A flat cover closes each flank of a reach truck's battery bay, 400 a year. With x forward from the steering axis and z from the floor, it is welded to the edge of a bulkhead at x 244 to 257 and to a post at x 608 to 646, both ending in one plane, and it sits over a leg whose top falls from z 288 at x 248 by 28 mm per metre, with a cab skin ending at x 247. The battery passes 12.7 mm inside that plane, so a 1 kN shove from a trolley mustn't press the cover against it, and the bay must stay open above z 950 for charging gas.

The shove sets the thickness. Between bulkhead and post the sheet spans 351 mm. If 1 kN spreads over a strip 200 mm wide, 4.76 mm of steel bends 2.4 mm at 116 MPa. A 2 mm sheet would bend over 30 mm and lie against the battery.

Mild steel S235 does this. The piece is only laser cut, with no bends or holes, so the same blank serves both flanks.

It runs from x 249, which leaves a 2 mm seam to the cab skin, to x 648, just past the post. Its lower edge follows the leg's slope 1 mm above it. The top lies at z 925, below the limit for the gas opening, and falls in a soft curve toward the front.

CAD program (CadQuery, mm):

```python
"""Side panel."""

import cadquery as cq

T5 = 4.76
LEG_X = 186
SEAM_X, PANEL_X, PANEL_Z = 248, 648, 925
LEG_TOP = 290
LEG_FALL = 0.028


def leg_top(x):
    return LEG_TOP - LEG_FALL * (x - LEG_X)


result = (
    cq.Workplane("XZ")
    .polyline([
        (SEAM_X + 1, leg_top(SEAM_X) + 1),
        (PANEL_X, leg_top(PANEL_X) + 1),
        (PANEL_X, PANEL_Z - 42),
        (PANEL_X - 95, PANEL_Z - 10),
        (SEAM_X + 1, PANEL_Z),
    ])
    .close()
    .extrude(T5 / 2, both=True)
    .edges("|Y")
    .edges(cq.selectors.NearestToPointSelector((PANEL_X, 0, PANEL_Z - 42)))
    .fillet(15)
    .edges("|Y")
    .edges(cq.selectors.NearestToPointSelector((PANEL_X - 95, 0, PANEL_Z - 10)))
    .fillet(200)
)
```
